A toy robot's three AAA cells need a cover that opens only with a tool, and whatever holds it has to stay with it when it is off. Measured forward from the housing's seam and up from the opening's lower edge, the opening is 34.4 mm wide and 53.1 mm high, the housing below it has a 1.2 mm wall whose inner face is at 5 mm, and the cells, 10.5 mm across and 10.6 mm apart, reach 4.95 mm; the cover continues the housing's outline, whose sides are rounded at 6.5 mm radius and whose top edge is rounded at 6 mm, all the way round. Seen from the side, the opening's corner between seam and lower edge is rounded at 3 mm. On the centre line, 49.8 mm up, a post ends at 1.4 mm with an M2 nut inside it, 5.2 mm behind the seam, and 50,000 covers are needed a year.

One screw into the given nut meets the need for a tool, and hooks at the other end save a second screw. The cover is an ABS moulding with a 1.2 mm wall and a gap of 0.1 mm to the opening.

Two tabs, 3 mm wide, reach 1.2 mm down behind the housing's wall. A cell's crown comes within 0.05 mm of that wall's inner face, so a tab there would hit it. They sit at 5.3 mm either side of the middle, in the valleys between cells.

The screw's seat is sunk 3.6 mm and rests on the post, so tightening does not bend the cover. The hole is 1.7 mm, smaller than the M2 thread. A screw with a waist under its head cuts through once and then turns freely but cannot fall out. The recess runs out at the top edge.

The model, in CadQuery:

```python
"""Battery cover. x runs across from the centre line, y to the back and z up; the seam is at y = -16.8, the opening's lower edge at z = 25.3."""

from math import acos, atan2, cos, degrees, hypot, radians, sin
import cadquery as cq

DRAFT = 0.6
FIT = 0.1  # gap between the tabs and the housing's wall
PLAY = 0.2  # half of it is the gap round the cover
BOX_Y, BOX_R, BOX_FLAT, BOX_BOTTOM, BOX_TOP, BOX_END_R, BOX_WALL = -16.5, 6.5, 10.7, 19.3, 78.4, (5, 6), 1.2
SEAM_Y, SEAM_Z, SEAM_R = -16.8, 25.3, 3
HEAD_ROOM_R = 2.25
COVER_SCREW_Z = 75.1
COVER_SEAT_Y = -19.4
TAB_W, TAB_T, TAB_REACH = 3, 1.2, 1.2
CELL_PITCH = 10.6


def front(y):
    """The workplane at y that faces forward; its axes are x and z."""
    return cq.Workplane("XZ", origin=(0, y, 0))


def polar(r, angle, centre=(0, 0)):
    return centre[0] + r * cos(radians(angle)), centre[1] + r * sin(radians(angle))


def belt(plane, a, ra, b, rb):
    """The outline of a belt round two circles."""
    way = degrees(atan2(b[1] - a[1], b[0] - a[0]))
    wrap = degrees(acos((ra - rb) / hypot(b[0] - a[0], b[1] - a[1])))
    return (
        plane.moveTo(*polar(ra, way + wrap, a))
        .threePointArc(polar(ra, way + 180, a), polar(ra, way - wrap, a))
        .lineTo(*polar(rb, way - wrap, b))
        .threePointArc(polar(rb, way, b), polar(rb, way + wrap, b))
        .close()
    )


def oblong(a0, a1, b0, b1):
    return cq.Sketch().push([((a0 + a1) / 2, (b0 + b1) / 2)]).rect(a1 - a0, b1 - b0).reset()


def battery_box(inset=0):
    """The front half of the battery box, or of the room in it: flat over the middle cell, round about the outer ones."""
    r = BOX_R - inset
    section = (
        oblong(BOX_Y - r, BOX_Y, BOX_BOTTOM + inset, BOX_TOP - inset)
        .vertices("<X and <Y")
        .fillet(BOX_END_R[0] - inset)
        .reset()
        .vertices("<X and >Y")
        .fillet(BOX_END_R[1] - inset)
        .reset()
    )
    plane = cq.Workplane("YZ", origin=(BOX_FLAT, 0, 0))
    flat = plane.placeSketch(section).extrude(-2 * BOX_FLAT)
    end = plane.placeSketch(section).revolve(90, (BOX_Y, 0, 0), (BOX_Y, 1, 0))
    return flat.union(end).union(end.mirror("YZ"))


def cover_opening(gap=0):
    """What the cover takes of the battery box."""
    section = (
        oblong(BOX_Y - 3 * BOX_R, SEAM_Y - gap, SEAM_Z + gap, BOX_TOP + 2 * SEAM_R)
        .vertices()
        .fillet(SEAM_R)
        .reset()
    )
    half = cq.Workplane("YZ").placeSketch(section).extrude(3 * BOX_FLAT, taper=-DRAFT)
    return half.union(half.mirror("YZ"))


def cover_room():
    """The room under the cover, less the boss of its screw."""
    boss = belt(
        front(COVER_SEAT_Y + BOX_WALL),
        (0, COVER_SCREW_Z), HEAD_ROOM_R + 0.95,
        (0, BOX_TOP + 2), HEAD_ROOM_R + 1.05,
    ).extrude(BOX_R, taper=-DRAFT)
    return battery_box(BOX_WALL).cut(boss)


def make_cover():
    """The battery cover: two tabs hook under the housing's lip, and one screw holds the top."""
    inside = BOX_Y - BOX_R + BOX_WALL
    cover = battery_box().cut(cover_room()).intersect(cover_opening(PLAY / 2))

    places = [(-CELL_PITCH / 2, 0), (CELL_PITCH / 2, 0)]
    tabs = (
        cq.Workplane(origin=(0, inside + FIT, SEAM_Z - TAB_REACH))
        .pushPoints(places)
        .box(TAB_W, TAB_T, TAB_REACH + 3, centered=(True, False, False))
    )
    roots = (
        cq.Workplane(origin=(0, inside, SEAM_Z + PLAY))
        .pushPoints(places)
        .box(TAB_W, 1, 3 - PLAY, centered=(True, True, False))
    )
    cover = cover.union(tabs).union(roots)

    recess = belt(
        front(COVER_SEAT_Y),
        (0, COVER_SCREW_Z), HEAD_ROOM_R,
        (0, BOX_TOP + 2), HEAD_ROOM_R + 0.1,
    ).extrude(BOX_R, taper=-1)
    screw_hole = front(COVER_SEAT_Y).moveTo(0, COVER_SCREW_Z).circle(0.85).extrude(-2)  # under the thread's size: the screw stays in
    return cover.cut(recess).cut(screw_hole)


result = make_cover()
```
